Design the lower arm of a palletizing robot, from shoulder to elbow. Datum: the shoulder axis and the robot's middle plane; "left" is measured from that plane.

- Shoulder reducer: seat 92 left, facing right; 280 spigot, 16 M12 on 303. The turret's cheek begins 22 left.
- Elbow axis: parallel, 1,260 away. The reducer's 218 mm carrier seats 120 left, facing right; 18 M12 on 160, driven from the left.
- Elbow shaft: flange on a face 215 left; 194 spigot, eight M10 on 222.
- The forearm swings in the middle plane, reaching 108 left.
- The elbow plate turns on the elbow shaft and stays level as the arm leans. Its rear boss is 380 from the elbow, 24° above level; its web begins 268 left, and about 243 left at that boss. With the arm on its forward stop, the plate crosses the arm's rear edge.
- Stops: shoulder at 42° back and 87° forward of upright, on turret buffers at 212 radius, 30 high, on both sides of a 56 mm block 20° behind straight down: the front buffer 122 left, the rear one 70. Elbow at 23° and 162° between arm and forearm, on this arm's two M12 buffers at 193 radius, 72 left, on a block 40° behind the line to the shoulder.
- Peak 12,250 N m at the shoulder; the load hangs in the middle plane.
- Cable and hose clips on the left, M8.
- 300 a year; dusty.

The load hangs beside this arm and twists it as well as bending it, so the arm is a closed box. Ductile iron, sand cast round cores, gives box, hubs and stops in one piece. The lug for the 42° stop lies wholly to the right of the mould's parting, so its left face needs a small core of its own.

The box begins 124 mm left of the middle plane, so the forearm can fold past it. Walls are 10 mm. At the core's hatch the section is about 243 × 169 mm; even the full 12,250 N m gives only about 25 MPa there.

The box tapers toward the elbow, where less bending remains. A pocket in the elbow's left side lets a driver reach the carrier screws, and the elbow shaft's flange then closes it.

Lugs on the shoulder hub meet the turret's buffers; a block near the elbow carries the other two. Both reducer seats are machined in one set-up, which keeps the axes parallel. Of six bosses on the left, four take clips and two are spare.

The 116 × 60 mm hatch, the 66 and 62 mm core ports and the eight 9 mm fixture holes would let dust into the arm's hollow, so a ribbed rubber plug is pressed into each after painting. On the right, rims 3 mm high leave the forearm 13 mm. Both ports lie on the flat of the left face: 26 mm nearer the edge, the larger would cut into its 24 mm rounding, and its plug's rim would stand up to 15 mm off the iron on one side. The M8 holes of the two spare bosses also go through the wall, and an M8 × 12 screw closes each.

The model, in build123d:

```python
"""Lower arm. The origin is on the shoulder axis, in the robot's middle plane. x runs to the elbow, y to the rear when the arm is upright, and z to the right: what lies left has negative z."""

import math
from collections import namedtuple
from functools import cache
from build123d import *

LOWER_ARM = 1260
SHOULDER_RANGE, ELBOW_RANGE = (-40, 85), (25, 160)
DRAFT, STOCK = 1.5, 3  # of sand castings
PITCH = {3: 0.5, 4: 0.7, 5: 0.8, 6: 1, 8: 1.25, 10: 1.5, 12: 1.75, 16: 2, 20: 2.5}
CLEAR = {3: 3.2, 4: 4.5, 5: 5.5, 6: 6.6, 8: 9, 10: 11, 12: 13.5, 16: 17.5, 20: 22}
HEAD = {3: (5.5, 2.5), 4: (7, 3), 5: (8.5, 4), 6: (10, 5), 8: (13, 6), 10: (16, 8), 12: (18, 10), 16: (24, 14), 20: (30, 17)}  # ISO 4762: across, key
Reducer = namedtuple("Reducer", "size od spigot carrier width case flange bore case_bolts carrier_bolts ring planets ratio kg")
REDUCERS = {
    "Turret": Reducer("RV-320C hollow", 440, 386, 340, 125, (12, 111), (40, 85), 110, (414, 16, 12), (270, 12, 16), 180, (110, 46), 35.61, 79.5),
    "Shoulder": Reducer("RV-500N", 325, 280, 250, 137, (12, 112), (48, 92), 64, (303, 16, 12), (200, 12, 16), 160, (68, 53), 191.75, 57.2),  # its input gear, 29 across, passes the bore
    "Elbow": Reducer("RV-380N", 295, 250, 218, 131, (12, 108), (44, 86), 64, (273, 16, 10), (160, 18, 12), 100, (69, 32), 139, 44),
    "Flange": Reducer("RV-42N", 159, 133, 118, 66, (6, 54), (20, 42), 40, (146, 16, 6), (98, 12, 8), 76, (39, 14), 57, 6.3)}  # its carrier's screws hold 2100 N m by friction
ELBOW_SUMP = (88, 20)
BUFFER = (50, 30)
ArmStop = namedtuple("ArmStop", "angle radius z block lugs turn")
SHOULDER_STOP = ArmStop(250, 212, (-122, -70), (-150, 0, 0), [(-158, -150, -94), (-97, -92, -43)], [90 - a for a in SHOULDER_RANGE[::-1]])
ELBOW_STOP = ArmStop(140, 193, (-72, -72), (-176, -150, -44), [(-98, 0, 8)] * 2, [a - 180 for a in ELBOW_RANGE])
STOP_BLOCK, OVERRUN = 56, 2
ZERO_PIN = (8, 20, 8)  # across, long, sunk: two on each axis, which a straight edge touches together with the turret ahead, the lower arm upright and the forearm level
HUB_R = 183
CHEEK_SEAT = 0
ARM_WALL, ARM_PARTING, ARM_INNER, ARM_HUB, ARM_TOP = 10, -150, -124, (-170, -27), (-215, -112)
ARM_SNOUT, ARM_TOP_R = (67, -72, 115), 135
ARM_OUTER = [(-200, -335), (170, -335), (1100, -262), (1128, ARM_TOP[0] - STOCK), (1500, ARM_TOP[0] - STOCK)]
ARM_ROOT = [(90, -56, 176, -45, 36), (240, -58, 170, -92, 28), (450, -56, 140, -128, 14)]  # from the hub into the beam: x, y, width, top, edge radius
ARM_PORTS, ARM_HATCH = [(66, -118, 66), (66, -30, 62)], (700, -50, 116, 60)  # a ribbed plug closes each; the ports keep its rim clear of the edge's rounding
ARM_RELIEF_AT, ARM_RELIEF_TILT, ARM_RELIEF_R = (1000, 0, -267), 15, 400  # a scallop in the rear outer edge: the elbow plate passes it with the arm on its forward buffer
ELBOW_SEAT, ELBOW_POCKET, ELBOW_FLANGE = -120, (190, -152), (250, 20, 222)


def polar(r, angle):
    return r * math.cos(math.radians(angle)), r * math.sin(math.radians(angle))


def ring_of(circle, count, first=0):
    return [polar(circle / 2, first + 360 * k / count) for k in range(count)]


def facing(way, x=0, y=0, z=0):
    """A plane through a point that looks along a signed axis."""
    normal = Vector(*(int(way[0] + "1") * (way[1] == name) for name in "XYZ"))
    return Plane((x, y, z), x_dir=(0, 1, 0) if way[1] == "X" else (1, 0, 0), z_dir=normal)


def radial(at, angle, radius, z, parting=None):
    """A plane that looks out from an axis; with a parting it lies on a drafted wall, which has this radius there."""
    lean = 0 if parting is None else math.copysign(DRAFT, z - parting)
    return Plane(at * Rot(0, 0, angle) * Pos(radius - (z - (parting or 0)) * math.tan(math.radians(lean)), 0, z) * Rot(0, 90 - lean, 0))


OWN_AXIS = Location()
AXIS_3 = Pos(LOWER_ARM, 0)
Holes = namedtuple("Holes", "plane spots d depth thread thread_depth pitch counterbore reamed", defaults=(0, 0, 0, None, False))
Seat = namedtuple("Seat", "plane d depth cored start lead", defaults=(0, -STOCK, 0))  # a round step, from start down to depth; a lead-in marks a fit


def tapped(plane, spots, d, engaged, through=0, pitch=0):
    pitch = pitch or PITCH[d]
    deep = math.ceil(engaged + 2 * pitch)
    return Holes(plane, spots, round(d - pitch + 0.01, 1), through or math.ceil(deep + 2 * pitch), d, deep, pitch)


def cleared(plane, spots, d, depth, sunk=0):
    return Holes(plane, spots, CLEAR[d], depth + 1, counterbore=(HEAD[d][0] + (1 if d < 8 else 2), sunk) if sunk else None)


def bolt_ring(bolts):
    return ring_of(bolts[0], bolts[1], 180 / bolts[1])


def zero_hole(plane):
    return Holes(plane, [(0, 0)], ZERO_PIN[0], ZERO_PIN[2] + 2, reamed=True)


def buffer_holes(stop, axis):
    block = axis * Rot(0, 0, stop.angle) * Pos(stop.radius, 0)
    return {f"buffer {k}": tapped(radial(block, angle, STOP_BLOCK / 2, stop.z[k], stop.block[1]), [(0, 0)], 12, 13) for k, angle in enumerate((90, -90))}


R1, R2, R3, R4 = REDUCERS.values()
HUB_FACE, ELBOW_IN, ELBOW_OUT = facing("+Z", z=ARM_HUB[1]), facing("+Z", LOWER_ARM, 0, ARM_TOP[1]), facing("-Z", LOWER_ARM, 0, ARM_TOP[0])
HUB_SEAT = facing("+Z", z=CHEEK_SEAT - R2.flange[1])
ARM_SEATS = [Seat(HUB_FACE, 2 * HUB_R + 6, 0, R2.od - 6), Seat(HUB_FACE, R2.od + 3, ARM_HUB[1] + R2.flange[1] - 4, R2.od - 6, 0), Seat(HUB_SEAT, R2.od + 3, 0, R2.spigot - 10, -4),
             Seat(HUB_SEAT, R2.spigot, 23, R2.spigot - 10, 0, 1), Seat(ELBOW_IN, 2 * ARM_TOP_R + 4, 0), Seat(ELBOW_IN, R3.carrier, ARM_TOP[1] - ELBOW_SEAT, 0, 0, 1),
             Seat(facing("+Z", LOWER_ARM, 0, ELBOW_SEAT), *ELBOW_SUMP, 0, 0),
             Seat(ELBOW_OUT, ELBOW_FLANGE[0] + 6, 0, ELBOW_POCKET[0] - 12), Seat(ELBOW_OUT, ELBOW_POCKET[0] + 4, 8, ELBOW_POCKET[0] - 12, 0, 1)]
ARM_CLIPS = [(350, -2, -327), (830, -5, -290), (470, -82, -318), (740, -125, -297), (778, 12, -291), (728, 24, -295)]  # bosses: two for the conduit, two for the hose, two spare
ARM_HOLES = {"case": tapped(HUB_SEAT, bolt_ring(R2.case_bolts), 12, 21),
             "carrier": cleared(facing("-Z", LOWER_ARM, 0, ELBOW_POCKET[1]), bolt_ring(R3.carrier_bolts), 12, 44, 1),
             "shaft": tapped(ELBOW_OUT, ring_of(ELBOW_FLANGE[2], 8, 22.5), 10, 16),
             "outlet": tapped(radial(OWN_AXIS, 180, HUB_R + 1, -130), [(0, 0)], 20, 12, 50, 1.5), "elbow outlet": tapped(radial(AXIS_3, 0, ARM_TOP_R - 2.5, -136), [(0, 0)], 10, 11, 89, 1),
             "eye bolt": tapped(radial(AXIS_3, -45, ARM_TOP_R, -182), [(0, 0)], 16, 24),
             "zero": zero_hole(radial(OWN_AXIS, -35, HUB_R - 2, -38)), "elbow zero": zero_hole(radial(AXIS_3, 15, ARM_TOP_R, -156)), **buffer_holes(ELBOW_STOP, AXIS_3),
             **{f"clip {k}": tapped(facing("-Z", *at), [(0, 0)], 8, 17, 26) for k, at in enumerate(ARM_CLIPS)},
             "fixture": Holes(facing("+Z", z=ARM_INNER), [(400, -140), (440, 25), (840, 40), (940, -120)], 9, 16),
             "fixture out": Holes(facing("-Z", z=-320), [(400, 140), (440, -25), (840, -40), (940, 120)], 9, 66)}  # all eight are plugged after painting


def spin(profile, at=Plane.XY, mode=Mode.ADD):
    """Revolves (radius, height[, corner radius]) points about the plane's normal."""
    revolve(at * (Plane.XZ * outline(profile)), Axis(at.origin, at.z_dir), mode=mode)


def outline(points):
    """A polygon of (x, y[, corner radius]) points."""
    turn = sum(a[0] * b[1] - a[1] * b[0] for a, b in zip(points, [*points[1:], points[0]]))
    with BuildSketch() as sketch:
        Polygon(*[p[:2] for p in points][::1 if turn > 0 else -1], align=None)
        for p in points:
            if len(p) > 2:
                fillet(sketch.vertices().sort_by_distance((p[0], p[1], 0))[0], p[2])
    return sketch.sketch.face()


def belt(circles):
    """The outline drawn taut, anticlockwise, round (x, y, radius) circles; it passes inside those of negative radius."""
    runs = []
    for (x0, y0, r0), (x1, y1, r1) in zip(circles, [*circles[1:], circles[0]]):
        angle = math.degrees(math.atan2(y1 - y0, x1 - x0) - math.acos((r0 - r1) / math.hypot(x1 - x0, y1 - y0)))
        runs.append((Vector(x0, y0) + Vector(polar(r0, angle)), Vector(x1, y1) + Vector(polar(r1, angle))))
    return Face(Wire([e for (a, b), (c, _) in zip(runs, [*runs[1:], runs[0]]) for e in (Edge.make_line(a, b), Edge.make_tangent_arc(b, b - a, c))]))


def disc(x, y, d):
    return Pos(x, y) * Face(Wire.make_circle(d / 2))


def panel(w, h, r, x=0, y=0):
    return outline([(x + a * w / 2, y + b * h / 2, r)[:3 if r else 2] for a, b in ((-1, -1), (1, -1), (1, 1), (-1, 1))])


def slot(a, b, w):
    return belt([(*a, w / 2), (*b, w / 2)])


def prism(face, z0, z1, at=Plane.XY):
    return at * Solid.extrude(Pos(0, 0, z0) * face, (0, 0, z1 - z0))


def drafted(face, z0, z1, edge=0, draft=DRAFT, at=Plane.XY):
    """The face drawn from z0 toward z1, narrowing by the draft, with its far edges rounded."""
    solid = Solid.extrude_taper(face, (0, 0, abs(z1 - z0)), draft)
    if edge:
        solid = solid.fillet(edge, solid.faces().sort_by(Axis.Z)[-1].edges())
    return at * (Pos(0, 0, z0) * (solid if z1 > z0 else solid.mirror(Plane.XY)))


def slab(face, z0, parting, z1, edge=0, at=Plane.XY):
    """A cast wall from z0 to z1, widest at the parting."""
    return drafted(face, parting, z1, edge, at=at).fuse(drafted(face, parting, z0, edge, at=at)).solid()


def barrel(x, y, d, z0, parting, z1, edge=2, at=Plane.XY, mode=Mode.ADD):
    """A cast boss, widest at the parting."""
    lean = math.tan(math.radians(DRAFT))
    spin([(0, z0), (d / 2 - lean * (parting - z0), z0, edge), (d / 2, parting), (d / 2 - lean * (z1 - parting), z1, edge), (0, z1)], Plane(at.location * Pos(x, y)), mode)


def mill_seats(seats):
    for s in seats:
        r = s.d / 2
        mouth = [(r, -s.start - s.lead), (r + s.lead + 0.2, 0.2 - s.start)] if s.lead else [(r, 0.2 - s.start)]
        spin([(0, -s.depth), (r, -s.depth), *mouth, (0, 0.2 - s.start)], s.plane, Mode.SUBTRACT)


def drill(*groups):
    for h in groups:
        steps = [s for s in (h.counterbore, h.thread and (h.thread, h.thread_depth), (h.d, h.depth)) if s]
        tops = [-0.5, *(deep for _, deep in steps)]
        profile = [(0, 0.5), *[p for (d, deep), top in zip(steps, tops) for p in ((d / 2, -top), (d / 2, -deep))], (0, -h.depth - (0 if h.reamed else 0.3 * h.d))]
        tool = Solid.revolve(Plane.XZ * outline(profile), 360, Axis.Z)
        add([h.plane * (Pos(*spot) * tool) for spot in h.spots], mode=Mode.SUBTRACT)


def bore(d, z0, z1, spots=((0, 0),), at=Plane.XY, mode=Mode.SUBTRACT):
    add([prism(disc(x, y, d), z0, z1, at) for x, y in spots], mode=mode)


def blend(builder, radius):
    """Fillets the seam that the last feature made."""
    fillet(builder.edges(Select.NEW), radius)


def stop_block(stop, axis, end):
    """From beside the hub out to this radius."""
    start = stop.radius - BUFFER[0] / 2 - 2
    add(axis * Rot(0, 0, stop.angle) * drafted(panel(end - start, STOP_BLOCK, 6, (start + end) / 2), stop.block[1], stop.block[0 if stop.z[0] < stop.block[1] else 2], 1.5))


def stop_lugs(stop, hub):
    for side, turn, lug in zip((1, -1), stop.turn, stop.lugs):
        face = STOP_BLOCK / 2 + BUFFER[1] - abs(lug[1] - stop.block[1]) * math.tan(math.radians(DRAFT))
        ramp = [(hub - 70, face, 6), (stop.radius + 14, face, 6), (stop.radius + 6, face + 28, 14), (*polar(hub - 8, 55), 14), (*polar(hub - 60, 55), 6)]
        add(Rot(0, 0, stop.angle - turn + side * OVERRUN) * slab(outline([(x, side * y, r) for x, y, r in ramp]), *lug, 2))


def box_beam(plan, side, parting, edge):
    """A cast box beam: its plan, drafted from the parting, cut to its side view, with the long edges rounded."""
    heights = [p[1] for p in side]
    beam = (slab(plan, min(heights) - 2, parting, max(heights) + 2) & prism(outline(side), -400, 400, Plane.XZ)).solid()
    lids = [f for f in beam.faces() if abs(f.normal_at().Z) > 0.2]
    return beam.fillet(edge, [e for f in lids for e in f.edges() if sum(e.is_same(k) for g in lids for k in g.edges()) == 1])


def arm_plan(wall=0):
    circles = [ARM_SNOUT, (1090, -35, 120), (LOWER_ARM, 0, ARM_TOP_R), (960, 578, -500), (560, -425, 500)]
    return belt([(x, y, r - wall) for x, y, r in circles])


def arm_relief(wall=0):
    bore(2 * (ARM_RELIEF_R + wall), -150, 150, [(0, -ARM_RELIEF_R)], Plane(Pos(ARM_RELIEF_AT) * Rot(90 + ARM_RELIEF_TILT, 0, 0)))


@cache
def lower_arm_skin():
    side = [ARM_OUTER[0], (*ARM_OUTER[1], 900), (1500, -230.6), (1500, ARM_INNER), (-200, ARM_INNER)]
    with BuildPart() as skin:
        add(box_beam(arm_plan(), side, ARM_PARTING, 24))
        add(prism(outline([(1070, -312), (*ARM_OUTER[3], 8), ARM_OUTER[4], (1500, -312)]), -300, 300, Plane.XZ), mode=Mode.SUBTRACT)
        arm_relief()
        blend(skin, 12)
        barrel(LOWER_ARM, 0, 2 * ARM_TOP_R - 8, -170, ARM_PARTING, ARM_TOP[1] + STOCK)
        blend(skin, 8)
        spin([(0, ARM_HUB[0]), (HUB_R - 35, ARM_HUB[0], 40), (HUB_R + 1.2, ARM_PARTING - 12, 15), (HUB_R - 2.3, ARM_HUB[1] + STOCK, 2), (0, ARM_HUB[1] + STOCK)])
        blend(skin, 12)
        loft([Plane.YZ.offset(x) * outline([(y - w / 2, ARM_PARTING), (y + w / 2, ARM_PARTING), (y + w / 2 - 10, top, r), (y - w / 2 + 10, top, r)]) for x, y, w, top, r in ARM_ROOT])
        for x, y, z in ARM_CLIPS:
            add(drafted(disc(x, y, 40), z + 12, z, 2, 15))
            blend(skin, 5)
        stop_lugs(SHOULDER_STOP, HUB_R)
        add(slab(outline([(1010, 60, 8), (1190, 60, 8), (1210, 105, 8), (1106, 172, 12), (1062, 124, 30)]), ELBOW_STOP.block[0], ARM_PARTING, ARM_INNER - 2, 5))  # the ear under the elbow's stop
        stop_block(ELBOW_STOP, AXIS_3, ELBOW_STOP.radius + 29)
    return skin.part


@cache
def lower_arm_rooms():
    side = [(-200, -335 + ARM_WALL), (170, -335 + ARM_WALL, 900), (1500, -230.6 + ARM_WALL), (1500, ARM_INNER - ARM_WALL), (-200, ARM_INNER - ARM_WALL)]
    x, y, long, wide = ARM_HATCH
    with BuildPart() as room:
        add(box_beam(arm_plan(ARM_WALL), side, ARM_PARTING - 5, 13).split(facing("-X", 1180)))
        add(prism(outline([(1054, -312), (1122, ARM_TOP[0] + ARM_WALL, 10), (1500, ARM_TOP[0] + ARM_WALL), (1500, -312)]), -300, 300, Plane.XZ), mode=Mode.SUBTRACT)
        arm_relief(ARM_WALL)
        blend(room, 4)
        bore(ELBOW_FLANGE[0], -300, 0, [(LOWER_ARM, 0)])
        bore(2 * HUB_R + 10, ARM_HUB[0] - 2, 0)
        for px, py, d in ARM_PORTS:
            add(drafted(disc(px, py, d + 2), -300, -375))
        add(drafted(slot((x - (long - wide) / 2, y), (x + (long - wide) / 2, y), wide + 1), ARM_INNER - 20, ARM_INNER + 40))
    with BuildPart() as hub:
        spin([(0, 25), (R2.od / 2 - 3, 25), (R2.od / 2 - 1.5, STOCK), (R2.od / 2 - 1.5, -62), (R2.spigot / 2 - STOCK, -62), (R2.spigot / 2 - STOCK, -119, 6), (0, -119)], HUB_FACE)
    with BuildPart() as pocket:
        spin([(0, 25), (ELBOW_POCKET[0] / 2 - 1.5, 25), (ELBOW_POCKET[0] / 2, STOCK), (ELBOW_POCKET[0] / 2, ARM_TOP[0] - ELBOW_POCKET[1], 3), (0, ARM_TOP[0] - ELBOW_POCKET[1])], ELBOW_OUT)
    return room.part, hub.part, pocket.part


@cache
def make_lower_arm():
    with BuildPart() as arm:
        add(lower_arm_skin())
        add(lower_arm_rooms(), mode=Mode.SUBTRACT)
        mill_seats(ARM_SEATS)
        drill(*ARM_HOLES.values())
    return arm.part


result = make_lower_arm()
```
